Needed: the cross plate that closes each end of a welded track carriage and carries its two side-guide rollers. 600 a year.

Datum: x from the track's centreline, both sides alike; z up from the rails' top face.
- Above: the steel deck's underside at z = 137.5, 1,010 mm wide.
- Behind: two 50 mm steel side plates that end on this plate, x = 402 to 452, z from −11.5 to the deck.
- Passing beneath: rails at x = 281 to 400; covers on them up to x = 397 and z = 106; a rack at x = 242 to 281, level with the rail top; beams with inner faces at x = 230, top at z = −63.
- Roller blocks on the outer face: x = 404 to 494, z = −2 to 47. Each has two M12 screws at x = 474, z = 10.5 and 34.5, and two 12 mm dowels at x = 420 and 452, z = 12.5.
- Each roller brings 10 kN sideways, at z = −18.5.
- On one carriage end a 30 mm shelf, 540 mm wide, is welded on at z = 11 to 41.
- On the other end this plate runs onto the track's two end buffers, 100 mm across, at x = 110, z = 11. They take 2.1 kJ between them.

This plate ties deck and side plates together, so it is weldable S235. Laser cutting gives the outline in one pass. At 25 mm it takes full M12 threads and dowel holes 15 mm deep.

The outline follows what passes beneath. A window on each side clears the rail cover by 6 mm above. Its outer top corner is rounded to 8 mm, which leaves 4.6 mm to the cover's edge. A radius of 16 mm would leave only 1.5 mm, too little for bent sheet beside a welded carriage. Between the rails the plate dips to z = −48, which gives the section depth where nothing is in the way, and it stays about 10 mm from the rack. The dip also backs the whole face of the end buffers, which reach down to z = −39. Outside the rails a leg comes down to z = −11.5, level with the side plates, for the weld and the roller block.

The dowels take the rollers' side load, 10,000 / 2 = 5,000 N each. It acts 31 mm below them, so across their 32 mm spacing each also takes 10,000 × 31 / 32 = 9,700 N up or down. Together that is √(5,000² + 9,700²) = 10,900 N, or 10,900 / (12 × 15) = 61 MPa in bearing, about a quarter of S235's yield. Their holes and the M12 threads are made after the carriage is welded, because weld shrinkage would otherwise move the rollers off the rail edge.

CAD program (CadQuery, mm):

```python
"""Apron. x from the track's centreline, y up from the floor (the rails' top face is at y = 333.5), z outward from the face that the side plates end on."""

import cadquery as cq

DECK = 500  # top of the carriage
DRILL_POINT = 0.3  # of the diameter, at 118 degrees


def grid(xs, ys):
    return tuple((x, y) for x in xs for y in ys)


def row(count, pitch):
    return tuple((k - (count - 1) / 2) * pitch for k in range(count))


def both_sides(half):
    """An outline from its right half."""
    return [*half, *[(-x, *rest) for x, *rest in reversed(half)]]


RAIL_X = 281
RAIL_WIDTH = 119
RAIL_EDGE = RAIL_X + RAIL_WIDTH
DECK_THICK = 30
DECK_SKIM = 1  # milled off under the base's four feet, after welding
DECK_UNDER = DECK + DECK_SKIM - DECK_THICK
APRON_THICK = 25
APRON = [(190, 285, 40), (236, 342), (288, 378, 20), (288, 446, 8), (402, 446, 8), (402, 322), (492, 322, 8), (500, 410), (500, DECK_UNDER)]
ROLLER_D = 72
ROLLER_PLAY = 0.02
BLOCK_X, BLOCK_Y = RAIL_EDGE + ROLLER_D / 2 + ROLLER_PLAY, 356
BLOCK_BOLT_D, BLOCK_BOLT_X = 12, 38
BLOCK_BOLTS = grid([side * (BLOCK_X + BLOCK_BOLT_X) for side in (1, -1)], [BLOCK_Y + y for y in row(2, 24)])
BLOCK_DOWEL, DOWEL_XS, DOWEL_Z = (12, 30), row(2, 32), -10  # two in each block take its roller's 10 kN
APRON_DOWELS = grid([side * BLOCK_X + x for side in (1, -1) for x in DOWEL_XS], [BLOCK_Y + DOWEL_Z])


def make_dowel_hole():
    """A reamed hole down from the origin, with the deeper drilled hole that comes first."""
    d, depth = BLOCK_DOWEL[0], BLOCK_DOWEL[1] / 2
    core, deep = d - 0.2, depth + 2
    return (
        cq.Workplane("XZ")
        .polyline([(0, 1), (d / 2, 1), (d / 2, -depth), (core / 2, -depth), (core / 2, -deep), (0, -deep - DRILL_POINT * core)])
        .close()
        .revolve(360, (0, 0, 0), (0, 1, 0))
        .val()
    )


def make_apron():
    corners = both_sides(APRON)
    part = cq.Workplane("XY").polyline([corner[:2] for corner in corners]).close().extrude(APRON_THICK)
    for x, y, *radius in corners:
        if radius:
            part = part.edges("|Z").edges(cq.selectors.NearestToPointSelector((x, y, APRON_THICK / 2))).fillet(radius[0])

    face = cq.Workplane("XY", origin=(0, 0, APRON_THICK))
    dowel_hole = make_dowel_hole()
    part = part.cut(face.pushPoints(APRON_DOWELS).eachpoint(lambda place: dowel_hole.moved(place)))
    return part.copyWorkplane(face).pushPoints(BLOCK_BOLTS).hole(BLOCK_BOLT_D)


result = make_apron()
```
